A valve actuator's motor sits above its gear frame, and the next wheel lies at the bottom. This gear links the two levels, at about 320 rpm. Heights start at the lower plate; the upper one is at 24 mm.

- Pin: fixed, hardened, 2.5 mm.
- Driven by: a 12-tooth pinion, module 0.5, 20°, shift +0.4, 18 mm away, from 20 to 23.8 mm. Ratio 5 : 1.
- Drives: a 60-tooth plastic wheel, module 0.5, shift -0.4, 18 mm away, from 2.5 to 5.5 mm. Ratio 5 : 1.
- Clearance: from 1.2 to 9.2 mm a moving sector passes 6.2 mm from the axis.
- Torque: 30 mN m at most.
- It must run quietly and must not bind between -20 and +50 °C.
- Greased once. 20,000 a year.

The teeth carry only 30 / 15 = 2 N on the wheel and 30 / 3 = 10 N on the pinion, so moulded acetal is strong enough, quiet and cheap.

The wheel sits at 20.6 to 23.3 mm and the pinion at 2.1 to 5.9 mm, a little longer than the face it drives. A barrel joins them, tapering from 7.8 to 7.5 mm. The hub below is 4.8 mm, inside the pinion's root circle. Each step down is smaller than the one above, so everything below the wheel's top face draws straight out of one mould half.

Tooth roots are 1.45 modules deep, where 1.25 is usual. The extra 0.1 mm keeps warm, swollen teeth from bottoming.

The long bore is cored from both ends and drilled to 2.6 mm. The same drill sinks the gate's stub below the web's surface, 5.5 mm from the axis, clear of the hub's thrust face.

CAD program (CadQuery, mm):

```python
"""First gear."""

import math
import cadquery as cq

RIB_DRAFT = 0.6
LEAD_IN = 0.3
DRILL_POINT = 118
MOULDED_DEDENDUM = 1.45  # in modules; the plastic stages have deeper roots, since their wheels grow when warm
STAGES = [(0.5, 60, 0.1, MOULDED_DEDENDUM), (0.5, 60, 0.1, MOULDED_DEDENDUM)]  # module, wheel, backlash, dedendum
PINION_TEETH, SHIFT, PRESSURE_ANGLE = 12, 0.4, 20  # the wheels are shifted back as far
PINION_SHARE = 0.3  # of the backlash
END_PLAY = 0.25
DRILLED_PLAY = 0.1
PINION, WHEEL = (2.1, 5.9), (20.6, 23.3)  # spans of the teeth above the lower plate
HUB_D, PIN_D = 4.8, 2.5
GEAR_GATE, GEAR_GATE_SINK = (5.5, 0), 0.1  # the bore's drill takes the sprue off the first wheel's web, its rim so deep
GAP = 24


def tan(degrees):
    return math.tan(math.radians(degrees))


def polar(radius, angle):
    return (radius * math.cos(math.radians(angle)), radius * math.sin(math.radians(angle)))


def turned(*profile, at=(0, 0)):
    """Revolves an outline of (radius, z) about an upright axis."""
    return cq.Workplane("XZ", origin=(*at, 0)).polyline(profile).close().revolve(360, (0, 0, 0), (0, 1, 0))


def teeth(stage, span, pinion=False):
    """Involute teeth with round roots and a tooth on +x."""
    m, wheel, backlash, dedendum = stage
    count, shift = (PINION_TEETH, SHIFT) if pinion else (wheel, -SHIFT)
    alpha, pitch = math.radians(PRESSURE_ANGLE), 360 / count
    base, tip, root = m * count / 2 * math.cos(alpha), m * (count / 2 + 1 + shift), m * (count / 2 - dedendum + shift)
    involute = lambda angle: math.tan(angle) - angle
    thickness = m * (math.pi / 2 + 2 * shift * math.tan(alpha)) - backlash * (PINION_SHARE if pinion else 1 - PINION_SHARE)
    half = lambda r: math.degrees(thickness / (m * count) + involute(alpha) - involute(math.acos(min(base / r, 1))))
    foot = max(base, root + 0.3 * m)
    radii = [foot + (tip - foot) * share for share in (0, 0.1, 0.35, 0.65, 1)]
    outline = cq.Workplane("XY", origin=(0, 0, span[0])).moveTo(*polar(foot, -half(foot)))
    for k in range(count):
        at = k * pitch
        outline = (
            outline.spline([polar(r, at - half(r)) for r in radii[1:]], includeCurrent=True)
            .threePointArc(polar(tip, at), polar(tip, at + half(tip)))
            .spline([polar(r, at + half(r)) for r in radii[-2::-1]], includeCurrent=True)
            .threePointArc(polar(root, at + pitch / 2), polar(foot, at + pitch - half(foot)))
        )
    return outline.close().extrude(span[1] - span[0])


def tip_d(module):
    return module * (PINION_TEETH + 2 + 2 * SHIFT)


low, high = END_PLAY, GAP - END_PLAY
hub_r, boss_r = HUB_D / 2, HUB_D / 2 + 1
shaft_r = (tip_d(STAGES[1][0]) + 0.4) / 2
bore_d = PIN_D + DRILLED_PLAY

# hub, shaft and upper boss, each narrower away from its teeth
first = turned(
    (0, low),
    (hub_r - (PINION[0] - low) * tan(RIB_DRAFT), low),
    (hub_r, PINION[0]),
    (hub_r, PINION[1]),
    (shaft_r - (WHEEL[0] - PINION[1]) * tan(RIB_DRAFT), PINION[1]),
    (shaft_r, WHEEL[0]),
    (boss_r, WHEEL[0]),
    (boss_r, WHEEL[1]),
    (boss_r - (high - WHEEL[1]) * tan(RIB_DRAFT), high),
    (0, high),
)
first = first.union(teeth(STAGES[0], WHEEL)).union(teeth(STAGES[1], PINION, True))

# bore with lead-in chamfers
first = first.faces(">Z").workplane(origin=(0, 0, high)).hole(bore_d)
first = first.faces("<Z or >Z").edges(cq.selectors.RadiusNthSelector(0)).chamfer(LEAD_IN)

r, rim = bore_d / 2, WHEEL[1] - GEAR_GATE_SINK
first = first.cut(turned((0, rim - r / tan(DRILL_POINT / 2)), (r, rim), (r, GAP), (0, GAP), at=GEAR_GATE))

result = first
```
